In a numbering stamp, a shaft makes half a turn at each stroke, and a striker on its end must meet a fixed stud after about 135 degrees and hold the shaft there against up to 140 N·mm, with a knock each time. Seen from the end, with the shaft at rest, the 5 mm stud is centred 22.1 mm from the axis at 128 degrees, and the turn is anticlockwise; in its other setting, 25 mm out at 127 degrees, the stud must be missed. Measured outward from the bearing face, the shaft's knurled end, 5.08 mm across with a flat 2 mm from the axis toward 180 degrees, runs from 0.2 to 4.7 mm, a lever fills the space up to 1.5 mm, and the stud stands from 1.5 to 8 mm. Make 500 a year for oiled indoor use.

The tip must resist wear and the body must take a knock, so it is milled from 16MnCr5 with only the tip case hardened.

The long lobe reaches between 21 and 22 mm. The stud's near side is at 19.6 mm when it should strike and 22.5 mm when it should miss, so the lobe suits both. Its leading flank lies just below the horizontal at rest, which brings it to the stud after about 135 degrees. It touches the stud 20 mm out, where its normal lies 32 degrees off the radius, so the lever arm is 20 × sin 32° = 10.6 mm and the steady load is 140 / 10.6 = 13 N. A shorter lobe lies opposite, well inside the stud's circle.

A hub 9 mm across and 3 mm long carries the 3 mm plate past the lever, with 1.7 mm to spare. The 5 mm bore is pressed on the knurl, and its flat fixes the angle. It is 5 mm deep and blind, so the outer face is unbroken.

The model, in CadQuery:

```python
"""Wing, the striker. z = 0 is the hub's inner face, 0.2 mm out from the bearing face."""

import math

import cadquery as cq

SHAFT_D = 5
FLAT_AT = 2
WING_T, WING_R = 3, 1.2
WING_HUB_D = 9
WING_HUB_L = 3
WING_SEAT = 4.5
WING_TOP = [(-14.5, 5), (-11, 3.3), (-7.5, 3.5), (-4.5, 8), (0, 9.5), (4.5, 7.5), (8, 2.5), (10.5, 3.5), (13, 8)]
WING_FLANK = [WING_TOP[-1], (18, 0), (21.5, -9.5)]
WING_UNDER = [WING_FLANK[-1], (17, -6.5), (12, -3.5), (7, -7), (0, -10), (-7, -7.5), (-11, -3.5), (-15, -2)]

wing = (
    cq.Workplane("XY", origin=(0, 0, WING_HUB_L))
    .spline(WING_TOP)
    .spline(WING_FLANK)
    .spline(WING_UNDER)
    .close()
    .extrude(WING_T)
    .edges("|Z")
    .fillet(WING_R)
)
wing = wing.union(cq.Workplane("XY").circle(WING_HUB_D / 2).extrude(WING_HUB_L))

# its flat fixes the lobes' angle on the shaft
flat_y = math.sqrt((SHAFT_D / 2) ** 2 - FLAT_AT**2)
bore = (
    cq.Workplane("XY")
    .moveTo(-FLAT_AT, -flat_y)
    .threePointArc((SHAFT_D / 2, 0), (-FLAT_AT, flat_y))
    .close()
    .extrude(WING_SEAT + 0.5)
)

result = wing.cut(bore)
```
